A robot's lifting handle ends at the wall of a plastic tower, which can't carry it. We need a support inside the tower that ties this end to the steel shelf below.

Datum: the shelf's top face and the axis of a 5.5 mm hole in it, for an M5 screw from below. The handle's end is a steel tube with a level bore of 6.2 mm, 16 mm deep. The bore's axis lies 137.8 mm above the shelf, in line with the hole, and its mouth is 9.9 mm inward of the hole's axis. The tower's wall covers the mouth and has a 6.6 mm hole there. Its inner face is 13 mm inward of the hole's axis, and it begins 36 mm above the shelf. The tower's ceiling lies 150 mm above the shelf.

When two people lift the robot, this end pulls up with 92 N. The support goes in after the handle. We build 4,000 a year.

Because the handle is already there, the support has to enter it from inside: a pin that slides through the wall into the bore. An angle of 3 mm galvanised steel, 20 mm wide, carries that pin. It is laser-cut and folded once.

The upright stands close behind the tower's wall, to keep the pin's lever short. Its 6 mm hole, 137.8 mm up, takes a press-in pin. The foot turns outward under the wall, and has a 6.5 mm hole for a press-in M5 nut, so the screw is driven from below with no spanner inside the tower.

The foot points outward for another reason: the screw then sits almost under the pull, which hardly pries at it. At worst the handle bears on the pin's tip, 18.5 mm from the sheet's middle: 92 × 18.5 = 1.7 N m. Across the pin's hole, where 14 mm of width remain, that is 81 MPa.

The part in CadQuery (millimetres):

```python
"""Lift stay. Stands inside the tower, and ties a lift handle's root to the top shelf.
The shelf's top face is at z = 496, the axis of its screw hole at x = 101, y = 0, and +x points outward."""

import math
import cadquery as cq

CLINCH = {4: 5.4, 5: 6.5}  # holes of press-in nuts
TOP_DECK = 535
TOP = 649
TOP_SHELF = 496  # the shelf's upper face
LIFT_Y = -19
LIFT_LEAN = 12
LIFT_RISE = 101
LIFT_ROOT_AT = (LIFT_Y - LIFT_RISE * math.sin(math.radians(LIFT_LEAN)), TOP_DECK + LIFT_RISE * math.cos(math.radians(LIFT_LEAN)))
LIFT_STAY_X = 86.3
LIFT_STAY_SCREW = (101, LIFT_ROOT_AT[0])

thickness = 3
outer = LIFT_STAY_X - thickness / 2
inner = LIFT_STAY_X + thickness / 2

# Sheet bent with an inside radius of one thickness
stay = (
    cq.Workplane("XZ")
    .moveTo(109, TOP_SHELF)
    .lineTo(outer + 2 * thickness, TOP_SHELF)
    .tangentArcPoint((outer, TOP_SHELF + 2 * thickness), relative=False)
    .lineTo(outer, TOP - 6)
    .lineTo(inner, TOP - 6)
    .lineTo(inner, TOP_SHELF + 2 * thickness)
    .tangentArcPoint((inner + thickness, TOP_SHELF + thickness), relative=False)
    .lineTo(109, TOP_SHELF + thickness)
    .close()
    .extrude(10, both=True)
)

root_hole = cq.Workplane("YZ", origin=(LIFT_STAY_X - 2, 0, LIFT_ROOT_AT[1])).circle(6 / 2).extrude(4)
nut_hole = cq.Workplane("XY", origin=(LIFT_STAY_SCREW[0], 0, TOP_SHELF - 1)).circle(CLINCH[5] / 2).extrude(5)

result = stay.cut(root_hole).cut(nut_hole)
```
